- The turbine's half of a pin coupling to a generator.
- Datum: its end toward the turbine, which stands against a shoulder of the shaft.
- Shaft: 90.08 mm, 138 long, with a key 25 × 14 × 110 that stands 5 mm proud.
- Eight pins on a 250 mm circle are clamped in this half. From its outer face at 138 mm, each has an 80 mm shank of 20 mm diameter, then an M16 thread for a nut 24 across flats. They draw out toward the generator with both machines in place.
- The generator's half, 322 mm in diameter, faces it across a 5 mm gap.
- A toothed ring for the speed sensor, bore 186 mm and 8 thick, is shrunk on at the datum.
- Torque 2550 N·m, peak 4700; 1000 rpm, runaway 1800.
- Indoors, under a guard.
- 40 a year.

This half has to grip the shaft, hold eight pins firmly and carry the toothed ring. It is turned from C45 bar as a hub with a thick flange.

The flange is 322 mm in diameter, like its partner, and 82 mm thick. That is 2 mm more than the pins' shanks, so each nut clamps the flange before it runs out of thread. The eight 20 mm holes are reamed in a jig. At the peak each pin carries 4700 / (8 × 0.125) = 4700 N.

The hub is 194 mm in diameter. It leaves the nuts 14 mm at their inner corners, and 48 mm between flange and toothed ring. A land of 186.08 mm, 8 mm long, takes the ring against a shoulder.

At the peak the key would carry 4700 / 0.045 = 104 kN on about 85 × 4.6 mm, or 267 MPa. So the bore is 90 mm, 0.08 under the shaft, and the shrink fit shares the load.

The model, in build123d:

```python
"""Turbine coupling."""

from math import cos, radians, sin
from build123d import *

SHRINK = 0.08
SHAFT_END_D = 90
PULSE_RING = (186, 232, 8)
COUPLING_R = 161
COUPLING_T = 82
COUPLING_HUB_R = 97
COUPLING_L = 138
PIN_CIRCLE = 250
PINS = 8
PIN_D = 20
COUPLING_KEY = (25, 14, 9, 110)
UP_FROM = (Align.CENTER, Align.CENTER, Align.MIN)


def polar(r, angle):
    return r * cos(radians(angle)), r * sin(radians(angle))


def circle_of(d, count, start=None):
    """Places on a bolt circle, astride the centre lines unless a start angle is given."""
    return [polar(d / 2, (180 / count if start is None else start) + k * 360 / count) for k in range(count)]


def outline(points, plane=Plane.XY):
    """A closed sketch through points; a third number rounds that corner, or chamfers it if it is negative."""
    with BuildSketch(plane) as sketch:
        Polygon(*[p[:2] for p in points], align=None)
        for x, y, size in (p for p in points if any(p[2:])):
            (fillet if size > 0 else chamfer)(sketch.vertices().sort_by_distance((x, y, 0))[0], abs(size))
    return sketch.sketch


def turned(*points, mode=Mode.ADD):
    """Revolves a half section of (radius, z) points about Z."""
    revolve(outline(points, Plane.XZ), Axis.Z, mode=mode)


def rounds(places, d, start, end, plane=Plane.XY, mode=Mode.ADD):
    """Cylinders at places on a plane, from start to end along its normal."""
    with Locations(*[plane.location * Pos(x, y, min(start, end)) for x, y in places]):
        Cylinder(d / 2, abs(end - start), align=UP_FROM, mode=mode)


def holes(places, d, start, end, plane=Plane.XY):
    rounds(places, d, start, end, plane, Mode.SUBTRACT)


def keyway_reach(key, d):
    return d / 2 + key[1] - key[2] + 0.3


def keyway_outline(key, d, corner=0):
    half, reach = key[0] / 2, keyway_reach(key, d)
    return outline([(0, -half), (reach, -half, corner), (reach, half, corner), (0, half)])


def keyway(key, d, start, end, corner=0):
    extrude(Pos(0, 0, start) * keyway_outline(key, d, corner), end - start, mode=Mode.SUBTRACT)


def coupling_half(hole_d, thick, *hub_end):
    back, bore = COUPLING_L - thick, SHAFT_END_D / 2
    with BuildPart() as half:
        turned((bore, 0, -1), *hub_end, (COUPLING_HUB_R, back, 4), (COUPLING_R, back, 6), (COUPLING_R, COUPLING_L, 6), (bore, COUPLING_L, -1))
        keyway(COUPLING_KEY, SHAFT_END_D, 0, COUPLING_L)
        holes(circle_of(PIN_CIRCLE, PINS), hole_d, back, COUPLING_L)
    return half.part


land, wide = (PULSE_RING[0] + SHRINK) / 2, PULSE_RING[2]

result = coupling_half(PIN_D, COUPLING_T, (land, 0, -1), (land, wide, 0.8), (COUPLING_HUB_R, wide))
```
